This part closes the top of a floor-cleaning robot. Datum: the floor under the body's centre, x rearward, z up, in mm. It screws from below to base posts at (−87.5, ±58) and (80, ±112), z 44. A lid disc of radius 149 lies on it at z 77.8, with snap lugs at (−92, ±96), (−5, ±128) and (72, ±95); a 23 × 29 button sits at x −103, over a light guide of diameter 3 at (−104, 11). Five sensor boards hang at z 52, radius 133, at 0, ±22 and ±58° from the nose. They look outward, lamp beside receivers, and their leads are plugged into the main board afterwards, at (−113.5, 27), (−107.5, ±37) and (−82, ±47.5); its top is at z 61.6. A bumper round the front half slides 4 on it, returned by a leaf spring at (−147, 0, 69). A bin, up to z 75.4 under this part, pulls out rearward from x 50 and latches at x 143. It is 159 wide, 163.6 over its lid's lugs, and flares behind x 87 to 253 at the rim. Both wheel drives stop against it at (23, ±103), z 53.7, where a 150 N footstep passes. Behind x 4 the side walls fit round the base's rim, radius 158.7 and up to z 26.5. The main switch, 21 × 15, sits in the base at (23, 154), z 35.5. Needed: 150,000 a year.

Everything hangs from one deck, so I make the housing as a single ABS moulding with posts, ribs and sleeves pointing down, in line with the draw. The deck is 2.5 thick and thins to 2 over the bin, where height is short.

- **Footstep:** a rib runs from the deck down to each wheel drive at x 23, with two cross ribs against buckling. A foot right above them loads them straight down, without bending the deck.
- **Sensors:** 1.3 thick baffles stand between lamp and receivers, so a lamp can't shine into its neighbour. Two 46 × 33 hatches in the deck let a finger reach the plugs; the disc hides them.
- **Bumper:** the front wall steps in to radius 148, and four narrow runners reach out to 153, so the bumper's rim rests on little area. Pressed in by more than 1, it also slides on the shelf behind them, at the same z 72.7.
- **Tool:** the core rises into the bin's bay. Only the leaf spring's seat needs a slide.

The model, in FreeCAD:

```python
"""Upper housing."""

import math
import FreeCAD as App
import Part
from FreeCAD import Vector

WALL, THIN = 2, 1.5
DRAFT = 0.6
TAPER = math.tan(math.radians(DRAFT))
SIDES = (-1, 1)                                 # left, right
PILOT = 2.3
SMALL_PILOT = 1.8
PRESS = 0.08                                    # interference of a press fit; the plastic light guide gets half
BODY_R = 161
RIM_R = 160.5
LAND_R = 158.8
DISC_R = 149
HULL_R = 148
HEIGHT, RIM_Z, DECK_Z, CEILING_Z, SHELF_Z = 80, 78.5, 77.8, 75.8, 72.7
THICK, BAY_FRONT = 2.5, 44                      # thickness of the deck, which is thinner over the bin; front of the bin's bay
SPLIT_Z = 44
SILL_Z = 26.5
SKIRT_Z = 24.5
COVE = [(LAND_R, RIM_Z), ("via", 152, 75.1), (147.5, 75.4)]
UNDER_COVE = [(147.5, 73.4), ("via", 152.3, 73.1), (158.4, 76)]
HOUSING_END = 4
RAMP_X = 64
HOUSING_SCREWS = [(x, s * y) for x, y in ((-87.5, 58), (80, 112)) for s in SIDES]
DISC_LUGS = [(x, s * y) for x, y in ((-92, 96), (-5, 128), (72, 95)) for s in SIDES]
LUG_W = 8
LUG_T = 1.3
LUG_Z = 66.5
BUTTON_X = -103
BUTTON_L = 23
BUTTON_W = 29
BUTTON_CUP_Z = 70
BUTTON_FLOOR = 73.6
HATCH = (-118, -72, 20, 53)                     # under the disc, on each side: a finger reaches the obstacle sensors' plugs
ROCKER_X = 23
ROCKER_Y = 154
LAMP, GUIDE_D, GUIDE_Z = (-104, 11), 3, 72.4    # status lamp and its light guide under the button
RUNNER_ANGLES, RUNNER_R = (-78, -31, 31, 78), 153   # ribs on the housing's front wall, on which the bumper's rim slides
LEAF_W = 6
LEAF_Z = 69
LEAF_SEAT = -147.2
EYE_ANGLES, EYE_R, EYE_Z = (0, -22, 22, -58, 58), 133, 52       # infrared pairs and dock receivers behind the bumper's window
EYE_W = 22
EYE_TOP = 61
EYE_PIN = 7
BAFFLE_Y = 4.3
WHEEL_X = 23
WHEEL_D = 65
AXLE_Z = WHEEL_D / 2
CASE_Y = 96
CASE_DEPTH = 14
CASE_WALL = 1.8
WHEEL_STAGES = [(0.5, 10, 44), (0.6, 13, 52), (0.8, 13, 45)]   # module, pinion, wheel: 61 to 1
SEAM_ANGLE = 51.8
BAY_Y = 82.6
CATCH_BARB_X = 143
CATCH_SLACK = 0.5


def polar(r, angle):
    return r * math.cos(math.radians(angle)), r * math.sin(math.radians(angle))


def spot(angle, x, y):
    """The point x outward and y across, so many degrees from the nose."""
    c, s = polar(1, 180 + angle)
    return x * c - y * s, x * s + y * c


def nose(outline, angle):
    """Turns an outline so many degrees from the nose, with x pointing outward."""
    return [(*spot(angle, x, y), r) for x, y, r in outline]


def tip_r(module, count):
    return module * (count / 2 + 1)


def rect(x0, x1, y0, y1, r=0):
    """A counterclockwise outline of corners (x, y, radius)."""
    x0, x1, y0, y1 = min(x0, x1), max(x0, x1), min(y0, y1), max(y0, y1)
    return [(x0, y0, r), (x1, y0, r), (x1, y1, r), (x0, y1, r)]


def rects(places, length, width, r=0):
    return [rect(x - length / 2, x + length / 2, y - width / 2, y + width / 2, r) for x, y in places]


def directions(outline, i):
    """Directions of the lines before and after a corner, and 1 if it is convex, else -1."""
    (x0, y0, _), (x, y, _), (x1, y1, _) = outline[i - 1], outline[i], outline[(i + 1) % len(outline)]
    u = Vector(x - x0, y - y0, 0).normalize()
    v = Vector(x1 - x, y1 - y, 0).normalize()
    return u, v, 1 if u.cross(v).z > 0 else -1


def grown(outline, by):
    corners = []
    for i, (x, y, r) in enumerate(outline):
        u, v, side = directions(outline, i)
        shift = (u - v) * (by / u.cross(v).z)
        corners.append((x + shift.x, y + shift.y, r + side * by if r else 0))
    return corners


def arcs(outline, z):
    """Start, middle, end, centre, axis and angle of the arc at each corner."""
    found = []
    for i, (x, y, r) in enumerate(outline):
        corner = Vector(x, y, z)
        if not r:
            found.append((corner, corner, corner, None, None, 0))
            continue
        u, v, side = directions(outline, i)
        angle = u.getAngle(v)
        reach = r * math.tan(angle / 2)
        start, end = corner - u * reach, corner + v * reach
        centre = start + Vector(-u.y, u.x, 0) * (side * r)
        middle = centre + (corner - centre).normalize() * r
        found.append((start, middle, end, centre, Vector(0, 0, side), math.degrees(angle)))
    return found


def flat(corners):
    edges = []
    for i, (start, middle, end, _, _, angle) in enumerate(corners):
        if angle:
            edges.append(Part.Arc(start, middle, end).toShape())
        edges.append(Part.makeLine(end, corners[(i + 1) % len(corners)][0]))
    return Part.Face(Part.Wire(edges))


def pad(outlines, z0, z1, taper=TAPER):
    """Solids from z0, where the outlines have their size, to z1, narrowing by the draft."""
    solids = []
    for outline in outlines:
        first = arcs(outline, z0)
        last = arcs(grown(outline, -abs(z1 - z0) * taper), z1)
        faces = [flat(first), flat(last)]
        for i, (a, b) in enumerate(zip(first, last)):
            if a[5]:
                faces.append(Part.makeLine(a[0], b[0]).revolve(a[3], a[4], a[5]))
            j = (i + 1) % len(first)
            faces.append(Part.Face(Part.makePolygon([a[2], first[j][0], last[j][0], b[2], a[2]])))
        solids.append(Part.makeSolid(Part.makeShell(faces)))
    return solids


def rods(places, d, z0, z1, taper=TAPER):
    """Round solids, d across at z0, narrowing by the draft to z1."""
    h, way = abs(z1 - z0), Vector(0, 0, math.copysign(1, z1 - z0))
    if not taper:
        return [Part.makeCylinder(d / 2, h, Vector(x, y, z0), way) for x, y in places]
    return [Part.makeCone(d / 2, d / 2 - h * taper, h, Vector(x, y, z0), way) for x, y in places]


def turned(profile):
    """Revolves a profile of (radius, z) about Z. ("via", radius, z) bends the line to the next point into an arc."""
    edges, last, via = [], Vector(profile[0][0], 0, profile[0][1]), None
    for point in [*profile[1:], profile[0]]:
        end = Vector(point[-2], 0, point[-1])
        if point[0] == "via":
            via = end
        else:
            curve = Part.LineSegment(last, end) if via is None else Part.Arc(last, via, end)
            edges.append(curve.toShape())
            last, via = end, None
    return Part.Face(Part.Wire(edges)).revolve(Vector(0, 0, 0), Vector(0, 0, 1), 360)


def bosses(places, d, z0, z1):
    """Drafted posts that stand on z0 and are d across at z1."""
    return rods(places, d + 2 * abs(z1 - z0) * TAPER, z0, z1)


def holes(places, d, z0, z1, lead=0.3):
    """Cored holes from their mouth at z0 to z1, with a lead-in."""
    way, end = math.copysign(lead, z1 - z0), d / 2 - TAPER * abs(z1 - z0)
    hole = turned([(0, z0), (d / 2 + lead, z0), (d / 2, z0 + way), (end, z1), (0, z1)])
    return [hole.translated(Vector(x, y, 0)) for x, y in places]


def ribs(outlines, z0, z1):
    """Drafted ribs that stand on z0 and have the given outline at z1."""
    return pad([grown(o, abs(z1 - z0) * TAPER) for o in outlines], z0, z1)


def rear_half(profile, start, z0, z1):
    return turned(profile).common(pad([rect(start, 200, -200, 200)], z0, z1)[0])


def bay_plan(start):
    """The opening that the bin slides into; it flares to the seams in the rim."""
    corner, out = polar(DISC_R, SEAM_ANGLE), polar(175, SEAM_ANGLE)
    half = [(start, BAY_Y, 0), (87, BAY_Y, 4), (corner[0] - 1.1, corner[1] + 0.2, 6), (out[0] - 0.8, out[1] + 0.6, 0), (190, out[1] + 0.6, 0)]
    return [(x, -y, r) for x, y, r in half] + half[::-1]


EYE_SCREWS = [spot(a, EYE_R, 0) for a in EYE_ANGLES]
EYE_PINS = [spot(a, EYE_R, EYE_PIN) for a in EYE_ANGLES]


def housing_room():
    roof = DECK_Z - THICK
    room = turned([(0, 20), (HULL_R - 1.75, 20), (HULL_R - 2.3, SHELF_Z - WALL), (140.5, SHELF_Z - WALL), (140.4, roof), (0, roof)])
    rear = rear_half([(0, 20), (159, 20), *reversed(UNDER_COVE), (145.3, UNDER_COVE[0][1]), (145.2, roof), (0, roof)], HOUSING_END + WALL - 0.3, 19, HEIGHT)
    room = room.fuse(rear).removeSplitter()
    return room.cut(pad([grown(bay_plan(RAMP_X + WALL), WALL + 0.4)], HEIGHT, 19)).removeSplitter()


def under_front():
    disc = rods([(0, 0)], 2 * HULL_R + 0.6, SILL_Z, SPLIT_Z)[0]
    return disc.common(pad([rect(-200, HOUSING_END + 6, -200, 200)], SILL_Z, SPLIT_Z)[0])


def bay_rim():
    """The part of the bay's opening outside the disc."""
    # The cylinder's seam is turned to the nose, away from the bay
    disc = Part.makeCylinder(147.1, 10, Vector(0, 0, CEILING_Z - 3)).rotated(Vector(0, 0, 0), Vector(0, 0, 1), 180)
    return pad([bay_plan(RAMP_X)], CEILING_Z - 1, HEIGHT, 0)[0].cut(disc)


def eye_notches():
    return [nose(rect(HULL_R - 6, RUNNER_R + 2, -EYE_W / 2, EYE_W / 2), a) for a in EYE_ANGLES]


def baffles(r0, r1, thick):
    return [nose(rect(r0, r1, s * BAFFLE_Y - thick / 2, s * BAFFLE_Y + thick / 2), a) for a in EYE_ANGLES for s in SIDES]


def runners():
    return [nose(rect(HULL_R - 1, RUNNER_R, -1.1, 1.1), a) for a in RUNNER_ANGLES]


def wheel_stops():
    """Ribs from the deck to the top of each gear case, straight over the axle: a load on the lid goes to the wheel without leverage."""
    stops = []
    top = AXLE_Z + tip_r(*WHEEL_STAGES[2][::2]) + 0.6 + CASE_WALL
    for s in SIDES:
        near, far = s * (CASE_Y + 1), s * (CASE_Y + CASE_DEPTH - 0.5)
        stops += ribs([rect(WHEEL_X - 0.9, WHEEL_X + 0.9, near, far)], CEILING_Z + 1, top)
        stops += ribs(rects([(WHEEL_X, near + 2 * s), (WHEEL_X, far - 2 * s)], 10, 1.2), CEILING_Z + 1, top + 0.5)
    return stops


def rocker_notch():
    return rect(ROCKER_X - 12, ROCKER_X + 12, ROCKER_Y - 1, 170)


def add(part, *groups):
    for solids in groups:
        part = part.fuse(solids).removeSplitter()
    return part


def remove(part, *groups):
    for solids in groups:
        part = part.cut(solids).removeSplitter()
    return part


lug_slots = [rect(x - LUG_W / 2 - 0.3, x + LUG_W / 2 + 0.3, y - math.copysign(LUG_T + 1.2, y), y + math.copysign(0.05, y)) for x, y in DISC_LUGS]

# Shell: a short front wall behind the bumper, and the full side walls with their cove
part = turned([(0, SPLIT_Z), (HULL_R, SPLIT_Z), (HULL_R - 0.3, SHELF_Z), (142.5, SHELF_Z), (142.4, DECK_Z), (0, DECK_Z)])
part = add(part, rear_half([(0, SKIRT_Z), (BODY_R, SKIRT_Z), (RIM_R, RIM_Z - 0.4), (RIM_R - 0.4, RIM_Z), *COVE, (147.2, DECK_Z), (0, DECK_Z)],
                           HOUSING_END, SKIRT_Z - 1, HEIGHT))
part = remove(
    part,
    housing_room(),
    rods([(0, 0)], 2 * LAND_R + 0.25, SKIRT_Z - 1, SILL_Z, 0),
    under_front(),
    # Bay for the bin
    pad([grown(bay_plan(BAY_FRONT), 0.25)], SKIRT_Z - 1, CEILING_Z),
    bay_rim(),
    pad([rect(CATCH_BARB_X - 5, CATCH_BARB_X + CATCH_SLACK, -7, 7)], CEILING_Z - 1, HEIGHT, 0),
    pad([rect(*HATCH[:2], s * HATCH[2], s * HATCH[3], 5) for s in SIDES], CEILING_Z - 1, HEIGHT, 0),
)
# Posts, sleeves, stops and the button's cup
part = add(
    part,
    wheel_stops(),
    pad(runners(), SPLIT_Z, SHELF_Z),
    bosses(HOUSING_SCREWS, 6.8, CEILING_Z + 1, SPLIT_Z),
    bosses(EYE_SCREWS, 5.2, CEILING_Z + 1, EYE_Z),
    bosses(EYE_PINS, 2.8, CEILING_Z + 1, EYE_Z),
    rods(EYE_PINS, 1.9, EYE_Z, EYE_Z - 2, 0),
    ribs([grown(slot, 1.4) for slot in lug_slots], CEILING_Z + 1, LUG_Z),
    pad(rects([(BUTTON_X, 0)], BUTTON_L + 7.4, BUTTON_W + 7.4, 9.7), CEILING_Z + 1, BUTTON_FLOOR - THIN),
    bosses([(BUTTON_X, 0)], 14, BUTTON_FLOOR, BUTTON_CUP_Z - THIN),
    bosses([LAMP], GUIDE_D + 3.6, BUTTON_FLOOR, GUIDE_Z - 2.5),
    ribs([rect(-146.5, -141.5, -2.2, 2.2)], SHELF_Z - 1, LEAF_Z - 2.2),
    ribs([rect(-142, -139.5, -2.2, 2.2)], CEILING_Z + 1, LEAF_Z - 2.2),
    ribs([rect(x, 40, y - 0.6, y + 0.6) for x, y in ((-120, -64), (HATCH[1] + 2, 38))] + [rect(-36.6, -35.4, -130, 130)], CEILING_Z + 1, CEILING_Z - 2.5),
)
part = remove(
    part,
    rods(HOUSING_SCREWS, 4.4, DECK_Z + 1, SPLIT_Z + 9.5),
    holes(HOUSING_SCREWS, PILOT, SPLIT_Z, SPLIT_Z + 10),
    rods(EYE_SCREWS, 3.3, DECK_Z + 1, EYE_Z + 7.5),
    holes(EYE_SCREWS, SMALL_PILOT, EYE_Z, EYE_Z + 8, 0.2),
    pad([grown(slot, 0.1) for slot in lug_slots], DECK_Z + 1, LUG_Z - 1),
    pad([grown(slot, 0.75) for slot in lug_slots], DECK_Z - 1.9, DECK_Z + 1, 0),
    rods([(BUTTON_X, 0)], 11, DECK_Z + 1, BUTTON_CUP_Z),
    rods([(BUTTON_X, 0)], 5, BUTTON_CUP_Z - 2, BUTTON_CUP_Z + 1, 0),
    pad(rects([(BUTTON_X, 0)], BUTTON_L + 4, BUTTON_W + 4, 8), DECK_Z + 1, BUTTON_FLOOR),
    rods([LAMP], GUIDE_D + 1.6, GUIDE_Z, DECK_Z, 0),
    rods([LAMP], GUIDE_D - PRESS / 2, GUIDE_Z - 3, DECK_Z, 0),
)
# Notches and baffles for the infrared sensors, a notch for the main switch, and the seat of the bumper's leaf
part = remove(part, pad(eye_notches(), SPLIT_Z - 1, EYE_TOP))
part = add(
    part,
    pad(baffles(EYE_R + 3.5, RUNNER_R, 1.3), EYE_TOP, EYE_Z),
    ribs(baffles(EYE_R + 3.5, HULL_R - 1, 1.3), SHELF_Z - 1, EYE_TOP),
    ribs(baffles(EYE_R + 3.4, 141.5, 1.6), CEILING_Z + 1, SHELF_Z - 1),
)
part = remove(
    part,
    pad([rocker_notch()], SKIRT_Z - 1, SPLIT_Z),
    pad([rect(-150, LEAF_SEAT, -16, 16)], LEAF_Z - LEAF_W / 2 - 0.1, LEAF_Z + LEAF_W / 2 + 0.1, 0),
    Part.makeCylinder(SMALL_PILOT / 2, 7.8, Vector(LEAF_SEAT - 1, 0, LEAF_Z), Vector(1, 0, 0)),
)

result = part
Part.show(result)
```
